Two of these parts, one on each side, carry a robot's forearm on its elbow shaft. Origin: the elbow's axis; y runs along the forearm, z upward across it.

- Shaft: hexagonal, 16.8 mm across flats, ending 0.2 mm short of the part's outer face. Its last 1 mm is a lead-in, tapering from 20 to 15 mm in diameter.
- Forearm: its root starts at y = 50, with its middle line at z = −35. It offers a flat side 55 mm long and 46 mm high.
- That side has four M6 threads, at y = 62 and 93, z = −22 and −48, and two 8 mm dowel holes at z = −35 on the same rows.
- A cable clip needs an M3 thread at y = 38, z = −14.
- Elbow torque: 120 N m rated, 160 at peak, shared by both parts.
- No play may develop. Outdoor use.
- 200 a year.

Half the peak torque, 80 N m, enters through the hexagon and leaves through the dowels. A flat plate does that, laser-cut from 6 mm 7075.

The hexagon decides the material. Each of its six flats presses on half its length, about 3.2 mm from the flat's middle: 80 N m / (6 × 3.2 mm) = 4.2 kN. At the corners the shaft's lead-in and the 0.2 mm gap take 1.1 mm of the plate's thickness, which leaves 4.9 × 4.9 mm, or at most 175 MPa on average and twice that at the corner. 6061 would yield there; 7075, good for about 500 MPa, has reserve enough. The laser holds only about 0.1 mm, so it cuts the hexagon 0.5 mm small, and a broach brings it to 16.83 mm, a hand fit whose play retaining compound fills.

The two dowels stand 31 mm apart and take 80 / 0.031 = 2.6 kN each, 54 MPa on the hole's wall. Their holes are reamed together with the forearm's root, so they start without play. The M6 screws, in 6.6 mm holes, only clamp.

The outline runs from a 34 mm high head down to the forearm's 46 mm side, with radii of 12 and 15 mm at the bends. Outdoors 7075 needs a coat: the plate is painted, but for the hexagon, the M3 thread and the dowel holes.

The part in build123d (millimetres):

```python
"""Elbow plate."""

from collections import namedtuple
from math import acos, cos, pi, radians, sin, tan
from build123d import *

def polar(radius, angle, centre=(0, 0)):
    return centre[0] + radius * cos(radians(angle)), centre[1] + radius * sin(radians(angle))


def bolt_circle(d, count, start=0, centre=(0, 0)):
    return [polar(d / 2, start + 360 * k / count, centre) for k in range(count)]


def grid(us, vs):
    return [(u, v) for u in us for v in vs]


def both(size):
    return -size, size


CLEAR = {3: 3.4, 4: 4.5, 5: 5.5, 6: 6.6, 8: 9}
HEX_SLIP = 16.83
WormSet = namedtuple("WormSet", "module worm_d teeth centres face")
Gearbox = namedtuple("Gearbox", WormSet._fields + ("name", "worm", "neck", "span", "barrel", "cover_y"))
LARGE = Gearbox(name="Large", worm="Worm", module=2.5, worm_d=29, teeth=20, centres=40, face=20.3, neck=21, span=17, barrel=31.5, cover_y=-32)
SMALL = LARGE._replace(name="Small", teeth=16, centres=35, barrel=26.5)
FORE_ROOT = 50
FORE_AXIS = -SMALL.centres
ROOT_L = 55
ROOT_ROWS = (12, 43)
ROOT_SCREWS = grid(ROOT_ROWS, both(13))
ROOT_DOWELS = grid(ROOT_ROWS, (0,))
ROOT_DOWEL_D = 8
LINK_PLATE_T = 6
FORE_CLIP = (38, -14)
X, Y, Z = Vector(1, 0, 0), Vector(0, 1, 0), Vector(0, 0, 1)
AXES = {"x": X, "y": Y, "z": Z}
CUT = Mode.SUBTRACT


def point(axis, level, spot):
    """A sketch's (u, v) in space: (y, z) across x, (x, z) across y, (x, y) across z."""
    u, v = spot
    return Vector(*{"x": (level, u, v), "y": (u, level, v), "z": (u, v, level)}[axis])


def moved(spots, du=0, dv=0):
    return [(u + du, v + dv) for u, v in spots]


def rounded_path(corners, closed=True):
    """Lines through corners (u, v), with an arc at each corner (u, v, radius)."""
    spots, marks = [Vector(*c[:2]) for c in corners], []
    for k, (corner, here) in enumerate(zip(corners, spots)):
        if len(corner) == 2:
            marks.append([here])
            continue
        back, on = (spots[k - 1] - here).normalized(), (spots[(k + 1) % len(spots)] - here).normalized()
        half, r = acos(back.dot(on)) / 2, corner[2]
        marks.append([here + back * (r / tan(half)), here + (back + on).normalized() * (r / sin(half) - r), here + on * (r / tan(half))])
    edges = []
    for k, mark in enumerate(marks):
        if len(mark) == 3:
            edges.append(Edge.make_three_point_arc(*mark))
        following = marks[(k + 1) % len(marks)][0]
        if (closed or k + 1 < len(marks)) and (following - mark[-1]).length > 1e-6:
            edges.append(Edge.make_line(mark[-1], following))
    return Wire(edges)


def outline(*corners):
    return Face(rounded_path(corners))


def hexagon(flats, start=0):
    return outline(*bolt_circle(flats / cos(pi / 6), 6, start))


def pad(sketches, axis, start, end, mode=Mode.ADD):
    """Extrudes one sketch or several along an axis, from one level to another."""
    across = point(axis, 0, (1, 0))
    plane = Plane(AXES[axis] * start, across, across.cross(point(axis, 0, (0, 1))))
    faces = sketches if isinstance(sketches, list) else [sketches]
    extrude([plane * face for face in faces], amount=end - start, dir=AXES[axis], mode=mode)


def section(corners):
    return Plane.XZ * outline(*[(d / 2, *rest) for d, *rest in corners])


def facing(side, level, spot=(0, 0)):
    """A place on the face that looks toward side ("+x", "-z", ...), with its z out of that face."""
    way = AXES[side[1]] * (1 if side[0] == "+" else -1)
    return Plane(point(side[1], level, spot), point(side[1], 0, (1, 0)), way).location


def sink(side, level, spots, *steps):
    """Cuts a hole of (diameter, depth) steps at each spot of a face."""
    corners = [(0, 0), *[(d, -depth) for d, depth in steps]]
    cutter = Solid.revolve(section(corners + [(0, -steps[-1][1])] * bool(steps[-1][0])), 360, Axis.Z)
    with Locations(*[facing(side, level, spot) for spot in spots]):
        add(cutter, mode=CUT)


def drilled(side, level, spots, d, depth):
    sink(side, level, spots, (d, 0), (d, depth))


low, high, end = FORE_AXIS - 23, FORE_AXIS + 23, FORE_ROOT + ROOT_L
with BuildPart() as plate:
    pad(outline((-18, 18, 10), (-18, -16, 10), (FORE_ROOT - 4, low, 12), (end, low, 4), (end, high, 4), (FORE_ROOT, high, 15), (16, 18, 10)),
        "x", 0, LINK_PLATE_T)
    pad(hexagon(HEX_SLIP, 30), "x", 0, LINK_PLATE_T, CUT)
    drilled("+x", LINK_PLATE_T, moved(ROOT_SCREWS, FORE_ROOT, FORE_AXIS), CLEAR[6], LINK_PLATE_T)
    drilled("+x", LINK_PLATE_T, moved(ROOT_DOWELS, FORE_ROOT, FORE_AXIS), ROOT_DOWEL_D, LINK_PLATE_T)
    drilled("+x", LINK_PLATE_T, [FORE_CLIP], 3, LINK_PLATE_T)

result = plate.part
```
